A planing head of Ø112 × 170 mm carries four of these knives on a horizontal spindle at 6,000 rpm. It planes timber up to 150 mm wide, with knots and resin, and can be set ±10 mm along its axis.

- The edge runs on a 115 mm circle.
- The knife lies in a slot parallel to a radius. A wedge presses on its front face, 24 mm off the head's axis.
- The slot's back wall is 28.1 mm off the axis. It has eleven 60° grooves, 1.6 mm apart and 0.9 mm deep, starting 28 mm out along the slot. The slot's floor is at 26 mm.
- The wedge has a lug 4 mm wide and 2 mm high, 29–38 mm out along the slot and 32.5 mm from the head's middle. It must locate the knife lengthwise.
- The knife must not fly out, and must allow resetting as it wears.
- A knot strikes with 600 N.
- Eight per machine: 2,880 a year.

A knife at 6,000 rpm must be held by shape, not by friction alone. It weighs about 0.13 kg, so it pulls outward with 0.13 × 0.04 × 628² = 2 kN. Eleven ribs on its back lock into the head and share that at about 1 MPa of shear. They also serve for resetting: a worn knife has its outermost rib ground off, moves out by one rib, 1.6 mm, and is resharpened.

M2 high-speed steel keeps its edge in knots and resin. Corrugated bar comes with the ribs on it, so it is sawn to 170 mm, bevelled, notched, hardened and ground. That length covers 150 mm timber with 10 mm of setting each way.

The face's 24 mm offset gives 25° of hook at the edge. A 40° bevel then leaves 25° of clearance behind it. The knife is 5 mm thick over its ribs.

A notch 4.1 mm wide fits over the wedge's lug and fixes the knife lengthwise. It ends 2 mm beyond the lug, so the ribs alone set how far the knife stands out. Its two inner corners have a radius of 1 mm, because M2 can crack at sharp ones in hardening; the rounding still clears the lug by 1 mm.

The part in CadQuery (millimetres):

```python
"""Level knife."""

import math
import cadquery as cq

CUT_R = 57.5
HEAD = 170  # cutterhead length
KNIFE_T = 5
KNIFE_FACE = -24
SLOT_FLOOR = 26
KNIFE_BEVEL = 40
KNIFE_TIP = math.sqrt(CUT_R ** 2 - KNIFE_FACE ** 2)
KNIFE_FOOT, KNIFE_RIBS, KNIFE_RIB_PITCH, KNIFE_RIB_H = 28, 11, 1.6, 0.9
KNIFE_BACK = KNIFE_FACE - KNIFE_T + KNIFE_RIB_H
WEDGE_LUG_W = 4
WEDGE_LUG_X = 38
KNIFE_NOTCH_W, KNIFE_NOTCH_X = WEDGE_LUG_W + 0.1, WEDGE_LUG_X + 2
KNIFE_NOTCH_R = 1  # inner corners, against cracks in hardening


def knife_ribs():
    """Their outline on the knife's back, from its foot outward."""
    flank = KNIFE_RIB_H * math.tan(math.radians(30))
    land = KNIFE_RIB_PITCH / 2 - flank
    rib = ((land, 0), (land + flank, KNIFE_RIB_H), (2 * land + flank, KNIFE_RIB_H), (KNIFE_RIB_PITCH, 0))
    return [(KNIFE_FOOT + k * KNIFE_RIB_PITCH + along, KNIFE_BACK - high) for k in range(KNIFE_RIBS) for along, high in rib]


knife_notch_z = HEAD / 4 - 10

heel = KNIFE_TIP - (KNIFE_FACE - KNIFE_BACK) / math.tan(math.radians(KNIFE_BEVEL))
knife = (
    cq.Workplane("XY")
    .workplane(offset=-HEAD / 2)
    .polyline([(KNIFE_FOOT, KNIFE_BACK), *knife_ribs(), (heel, KNIFE_BACK), (KNIFE_TIP, KNIFE_FACE), (KNIFE_FOOT, KNIFE_FACE)])
    .close()
    .extrude(HEAD)
)
notch = cq.Workplane("XY").box(KNIFE_NOTCH_X - SLOT_FLOOR, KNIFE_T + 2, KNIFE_NOTCH_W).edges("|Y and >X").fillet(KNIFE_NOTCH_R).translate(
    ((SLOT_FLOOR + KNIFE_NOTCH_X) / 2, KNIFE_FACE - KNIFE_T / 2, knife_notch_z)
)

result = knife.cut(notch)
```
